Agarose gel is poured, run and then viewed on a UV box in the same carrier, and that carrier is yours to design. Gels are up to 5 mm thick.

In the tank it lies on a flat platform, between end stops 120.8 mm apart, in a channel 131 mm wide. Current flows lengthwise through the gel. The lid's underside is 44 mm above the platform. Beside one long edge there is a finger recess, 50 mm long and centred, whose floor is 26 mm above the platform; the tray may go in either way round.

A comb forms the wells: 130 mm wide, 2 mm thick, hanging by its shoulders, with 13 teeth over 113.6 mm that reach 10.5 mm below them. Leave 1 mm of gel under the teeth. Users want one row with at least 95 mm of run, or three or more rows with at least 20 mm each. Volume: 5,000 a year.

Viewing on a UV box decides the material: acrylic without UV absorber, injection moulded and gated at a side wall so that the floor stays clear.

The tray is a channel with open ends, because the current has to enter and leave through them; they are taped while the gel sets. It is 130 mm wide and 120 mm long outside, which leaves about 0.5 mm at each side and 0.4 mm at each end. Walls and floor are 2.5 mm, so the gel is 125 mm wide.

The comb rests in notches 14 mm above the underside: 14 - 2.5 - 10.5 = 1 mm of gel under the teeth. Four pairs of notches, 29 mm apart, give 110 mm of run from the first and 23 mm from the last.

Two ears, 42.5 mm high, end 1.5 mm under the lid. They stand near mid-length, so either one meets the finger recess. Only that one can be pinched; the other stands close to the tank's wall.

The part in build123d (millimetres):

```python
"""Gel tray. UV-transmitting; its open ends are taped while the gel is cast. Either ear can stand at the tank's finger recess."""

from build123d import *

DRAFT, WALL = 0.5, 2.5
STANDING = (Align.CENTER, Align.CENTER, Align.MIN)
GEL_W = 125
GEL_L = 120
TRAY_H = 20
NOTCH_Y, NOTCH_PITCH, NOTCH_Z, NOTCHES = 50, 29, 14, 4
EAR_Y, EAR_L, EAR_H = NOTCH_Y - 1.5 * NOTCH_PITCH, 22, 42.5  # grips that end just under the lid
COMB_T = 2

with BuildPart() as tray:
    Box(GEL_W + 2 * WALL, GEL_L, WALL, align=STANDING)
    for y, length, height in ((0, GEL_L, TRAY_H), (EAR_Y, EAR_L, EAR_H)):
        with BuildSketch(Plane.XY.offset(WALL)):
            with Locations((0, y)), GridLocations(GEL_W + WALL, 0, 2, 1):
                Rectangle(WALL, length)
        extrude(amount=height - WALL, taper=DRAFT)
        fillet(tray.edges().group_by(Axis.Z)[-1].filter_by(Axis.X), 4)
    with BuildSketch(Plane.XY.offset(TRAY_H)):
        with Locations(*[(0, NOTCH_Y - i * NOTCH_PITCH) for i in range(NOTCHES)]):
            Rectangle(GEL_W + 4 * WALL, COMB_T + 0.4)
    extrude(amount=NOTCH_Z - TRAY_H, taper=1, mode=Mode.SUBTRACT)

result = tray.part
```
